The cable outlet on our gym swings left and right to follow the user's pull. I need the upright barrel it swings on.

The barrel sits in a fork with 75 mm between its arms. A fixed steel spacer, 74.6 mm long and 15.9 mm across, is clamped between the arms on the pivot's axis. A flanged plastic bush goes into each end of the barrel: 18 mm outside, 11 mm deep, with a flange 24 mm across and 1 mm thick that lies outside the end.

A flat plate 26 mm wide carries the pulleys. It is welded along the barrel's front, and may lie up to 15 mm from the axis.

The hardest case is a pull straight down: two rope strands of 450 N, one up and one down, 99 mm apart. The outlet must swing freely without rattling. Indoors; 3,000 a year.

Two opposite strands make a couple of 450 N x 99 mm, about 45 Nm, which the bushes must resist. The further apart they are, the better, so the barrel fills the fork.

At 72 mm long, plus two 1 mm flanges, it measures 74 mm against the 74.6 mm spacer. That leaves 0.6 mm of end play when the fork is tight. The bushes' centres are then 61 mm apart and each carries about 730 N, or 4 MPa on its 16 x 11 mm bearing area.

The bore is 18 mm for the bushes. The outside is 25 mm, enough to back the 24 mm flanges, and it puts the pulley plate 12.5 mm from the axis. The 3.5 mm wall stands up to the weld.

I make it from heavy S235 tube, faced to length. It is reamed right through after welding, since the heat pulls the bore out of round, and the bore is plugged for powder coating: a coat inside would squeeze the bushes onto the spacer. The bushes are pressed in last.

The model, in CadQuery:

```python
"""Pivot tube."""

import cadquery as cq

PLATE = 4
FORK_H = 83
PIVOT_D = 25
PIVOT_BORE = 18
PIVOT_L = FORK_H - 2 * PLATE - 3

result = (
    cq.Workplane("XY", origin=(0, 0, -PIVOT_L / 2))
    .circle(PIVOT_D / 2)
    .circle(PIVOT_BORE / 2)
    .extrude(PIVOT_L)
)
```
